A coreless servo motor needs its pinion, 2,000 times a year. The motor's 1.5 mm shaft ends in a shoulder, which is zero; beyond it stands a tip 2.4 mm long and 1.01 mm in diameter, with one flat 0.405 mm from the centre. The driven wheel is 8.55 mm away and has 49 teeth of module 0.3, shift −0.5, between 0.8 and 2.2. The pinion turns in a hole of 3.9 mm diameter, open toward the wheel and closed at 2.6. It must pass 25.5 mN·m at stall, run at up to 28,000 rpm and reverse constantly, in grease.

Centres and wheel leave eight teeth. With +0.5 shift they are only slightly undercut, and the root grows to 1.95 mm, so 0.475 mm of steel stands round the 1 mm bore; unshifted it would be 0.325 mm.

The tooth force is 25.5 / 1.2 = 21 N, or 21 / (1.4 × 0.3) = 50 MPa before the form factor. That is low enough for tempered 42CrMo4. Case-hardening could distort the bore, which is too small to grind afterwards.

The bore is broached with a flat at 0.4 mm, so the reversing torque does not rest on the light 0.01 mm press alone. The pinion is 2.4 mm long, the whole length of the tip. It seats on the shaft's shoulder and ends 0.2 mm below the roof. It is turned and drilled from bar, broached, hobbed and nickel-plated.

The part in build123d (millimetres):

```python
"""Motor pinion."""

from collections import namedtuple
from math import acos, cos, pi, radians, sin, tan
from build123d import *

Gear = namedtuple("Gear", "module teeth shift backlash")
PRESSURE_ANGLE, BACKLASH, TOPPING, TOOTH_CHAMFER = 20, 0.02, 0.1, 0.15  # a pinion's tips are topped by a tenth of the module


def gear_pair(module, few, many, shift, backlash=BACKLASH):
    return Gear(module, few, shift, backlash), Gear(module, many, -shift, backlash)


MOTOR_PINION, FIRST_WHEEL = gear_pair(0.3, 8, 49, 0.5)


def tip_r(gear):
    return gear.module * (gear.teeth / 2 + 1 + gear.shift - (TOPPING if gear.shift > 0 else 0))


def root_r(gear):
    return gear.module * (gear.teeth / 2 - 1.25 + gear.shift)


MOTOR_PINION_L = 2.4
MOTOR_TIP_D = 1
MOTOR_FLAT = 0.4


def polar(radius, angle):
    return radius * cos(angle), radius * sin(angle)


def tooth_outline(gear, tip, thinner=0.0, room=0.0):
    """Involute teeth up to the radius tip, with rounded roots; one tooth points along +x. room raises the roots and crowns the tips."""
    alpha, pitch = radians(PRESSURE_ANGLE), 2 * pi / gear.teeth
    base = gear.module * gear.teeth / 2 * cos(alpha)
    root = root_r(gear) + room
    foot = root + gear.module / 4
    thickness = gear.module * (pi / 2 + 2 * gear.shift * tan(alpha)) - gear.backlash - thinner

    def half(radius):
        roll = acos(min(base / radius, 1))
        return thickness / (gear.module * gear.teeth) + tan(alpha) - alpha - tan(roll) + roll

    start = max(base, foot)
    radii = [start + (tip - start) * share for share in (0, 0.15, 0.4, 0.7, 1)]
    with BuildSketch() as outline:
        with BuildLine():
            for turn in (n * pitch for n in range(gear.teeth)):
                for side in (-1, 1):
                    Spline([polar(r, turn + side * half(r)) for r in radii])
                    if foot < base:
                        Line(polar(foot, turn + side * half(base)), polar(base, turn + side * half(base)))
                ThreePointArc(polar(tip, turn - half(tip)), polar(tip + room, turn), polar(tip, turn + half(tip)))
                ThreePointArc(polar(foot, turn + half(start)), polar(root, turn + pitch / 2), polar(foot, turn + pitch - half(start)))
        make_face()
    return outline.sketch


def tooth_gaps(gear):
    with BuildSketch() as gaps:
        Circle(tip_r(gear) + 1)
        add(tooth_outline(gear, tip_r(gear) + gear.module / 20), mode=Mode.SUBTRACT)
    return gaps.sketch


def flatted(diameter, flat):
    with BuildSketch() as outline:
        Circle(diameter / 2)
        with Locations((0, flat)):
            Rectangle(diameter, diameter, align=(Align.CENTER, Align.MIN), mode=Mode.SUBTRACT)
    return outline.sketch


def section(points):
    """Half of a round piece's section, from (radius, z) points."""
    with BuildSketch(Plane.XZ) as half:
        with BuildLine():
            Polyline(points, close=True)
        make_face()
    return half.sketch


def rim_profile(radius, height, edge=TOOTH_CHAMFER):
    return [(radius - edge, 0), (radius, edge), (radius, height - edge), (radius - edge, height)]


MOTOR_PINION_PROFILE = rim_profile(tip_r(MOTOR_PINION), MOTOR_PINION_L)


def blank(profile, bore=0.0):
    return section([(bore / 2, profile[0][1]), *profile, (bore / 2, profile[-1][1])])


def pinion_part(gear, profile):
    with BuildPart() as pinion:
        revolve(blank(profile), Axis.Z)
        extrude(tooth_gaps(gear), profile[-1][1], mode=Mode.SUBTRACT)
    return pinion.part


with BuildPart() as pinion:
    add(pinion_part(MOTOR_PINION, MOTOR_PINION_PROFILE))
    extrude(flatted(MOTOR_TIP_D, MOTOR_FLAT), MOTOR_PINION_L, mode=Mode.SUBTRACT)

result = pinion.part
```
